Needed: the last compound gear before the output of a micro servo, 300,000 a year. It carries 22.5 mN m at stall and turns at up to 250 rpm in both directions.

Heights in millimetres from its underside:

- Pin: hardened steel, 0.8 across, fixed at both ends; greased, in damp air.
- Input: a pinion of 8 teeth, module 0.25, profile shift +0.5, 4.42 to one side, reaching height 3.05. Ratio 8:27.
- Output: a wheel of 22 teeth, module 0.3, profile shift −0.05, 4.64 to the other side, from height 3.1 to 7.4. Ratio 8:22.
- The cover above starts at height 7.45; another gear on the pin ends 0.05 below the underside. The input pinion's own wheel, 7.28 across, turns 0.3 below the underside and reaches under it.
- Core pins of the mould hold 0.01. Stiffer-flowing plastics need 0.4 of wall.

At stall the 8-tooth pinion pushes with 22.5 / 1.24 = 18 N, so this gear needs strength first. Acetal yields at about 65 MPa, against some 45 for damp nylon. The pinion's root stress is estimated at 40 MPa, still to be tested. The root circle is 1.98 mm and the bore 0.82 mm, which leaves 0.58 mm of wall, enough for acetal to fill.

The wheel has 27 teeth and is 2.8 mm thick, 0.3 mm short of the output wheel that overlaps it. The pinion runs on to 7.4 mm and leaves 0.05 mm of end play under the cover. Its end chamfer, 0.3 mm, lies within the mating face, so about 4.0 of the 4.3 mm carries over the full tooth height.

The long bore has only 0.02 mm of play, to keep the gear from tilting between its two meshes. Three gate dimples are sunk into the underside.

The part in build123d (millimetres):

```python
"""Fourth gear."""

from math import acos, cos, degrees, pi, radians, sin, tan
from build123d import *

small_lead_in = 0.1
pressure_angle, pinion_root, wheel_root = 20, 0.2, 0.5
wheel4 = (0.25, 27, -0.4, 1.2, 1.15, 0)
pinion4 = (0.3, 8, 0.5, 0.9, 1.2, 0)
gate_count, gate_share, gate_dimple_d, gate_dimple_depth = 3, 0.55, 1.0, 0.2  # a ring of pin gates at this share of the wheel's tip radius, sunk under the face
well_z = 5.0
thrust_pad = 0.15
end_play = 0.05
wheel_gap = 0.3
face1, face2, face3, face4, face5 = 0.7, 0.7, 1.4, 2.8, 4.3
gear1_z = well_z + thrust_pad + end_play
gear2_z = gear1_z + face1 + wheel_gap
gear3_z = gear2_z + face2 + wheel_gap
gear4_z = gear3_z + face3 + wheel_gap
output_z = gear4_z + face4 + wheel_gap
stack_z = output_z + face5 + end_play
pin_d = 0.8
running_play = 0.02
BASE = (Align.CENTER, Align.CENTER, Align.MIN)


def polar(r, angle):
    return r * cos(radians(angle)), r * sin(radians(angle))


def tip_radius(teeth):
    module, count, shift, addendum, *_ = teeth
    return module * (count / 2 + shift + addendum)


def gear_outline(teeth):
    """Involute teeth with round roots, the first tooth on +x."""
    module, count, shift, _, dedendum, thinning = teeth
    alpha = radians(pressure_angle)
    pitch_r = module * count / 2
    base_r, root_r, tip_r = pitch_r * cos(alpha), pitch_r - module * (dedendum - shift), tip_radius(teeth)
    foot_r = root_r + module * (pinion_root if shift > 0 else wheel_root)
    start_r = max(base_r, foot_r)

    def half(r):
        slope = acos(min(base_r / r, 1))
        thickness = module * (pi / 2 + 2 * shift * tan(alpha)) - thinning
        return degrees(thickness / (2 * pitch_r) + tan(alpha) - alpha - tan(slope) + slope)

    flank = [start_r + (tip_r - start_r) * (k / 4) ** 1.5 for k in range(5)]
    with BuildSketch(mode=Mode.PRIVATE) as outline:
        with BuildLine():
            for k in range(count):
                middle, pitch = k * 360 / count, 360 / count
                for side in (-1, 1):
                    for radii in (flank[:3], flank[2:]):
                        ThreePointArc([polar(r, middle + side * half(r)) for r in radii])
                    if start_r > foot_r:
                        Line([polar(r, middle + side * half(r)) for r in (foot_r, start_r)])
                ThreePointArc([polar(tip_r, middle + side * half(tip_r)) for side in (-1, 0, 1)])
                ThreePointArc(polar(foot_r, middle + half(foot_r)), polar(root_r, middle + pitch / 2), polar(foot_r, middle + pitch - half(foot_r)))
        make_face()
    return outline.sketch


def bore(d, z_mouth, z_end, mouth=small_lead_in):
    """The room of a round hole along z, with a lead-in at its mouth."""
    way = 1 if z_end > z_mouth else -1
    with BuildPart(mode=Mode.PRIVATE) as hole:
        with BuildSketch(Plane.XZ):
            Polygon((0, z_mouth), (d / 2 + mouth, z_mouth), (d / 2, z_mouth + way * mouth), (d / 2, z_end), (0, z_end), align=None)
        revolve(axis=Axis.Z)
    return hole.part


def toothed(teeth, height):
    """A pinion's teeth from z = 0 up, their upper ends chamfered to lead into mesh."""
    tip_r, size = tip_radius(teeth), teeth[0]
    with BuildPart(mode=Mode.PRIVATE) as pinion:
        extrude(gear_outline(teeth), height)
        with BuildSketch(Plane.XZ):
            Polygon((tip_r - 2 * size, height + size), (tip_r + size, height - 2 * size), (tip_r + size, height + size), align=None)
        revolve(axis=Axis.Z, mode=Mode.SUBTRACT)
    return pinion.part


def gate_places(teeth):
    return [polar(gate_share * tip_radius(teeth), (k + 0.5) * 360 / gate_count) for k in range(gate_count)]


def gate_dimples(teeth):
    """The room of the dimples in a gear's face at z = 0, which keep the gates' stubs from the wheel beside it."""
    with BuildPart(mode=Mode.PRIVATE) as dimples, Locations(gate_places(teeth)):
        Cone(gate_dimple_d / 2, gate_dimple_d / 2 - small_lead_in, gate_dimple_depth, align=BASE)
    return dimples.part


wheel = wheel4
face = face4
pinion = pinion4
height = stack_z - end_play - gear4_z
play = running_play

with BuildPart() as gear:
    add(toothed(pinion, height))
    extrude(gear_outline(wheel), face)
    add(gate_dimples(wheel), mode=Mode.SUBTRACT)
    add(bore(pin_d + play, 0, height), mode=Mode.SUBTRACT)

result = gear.part
```
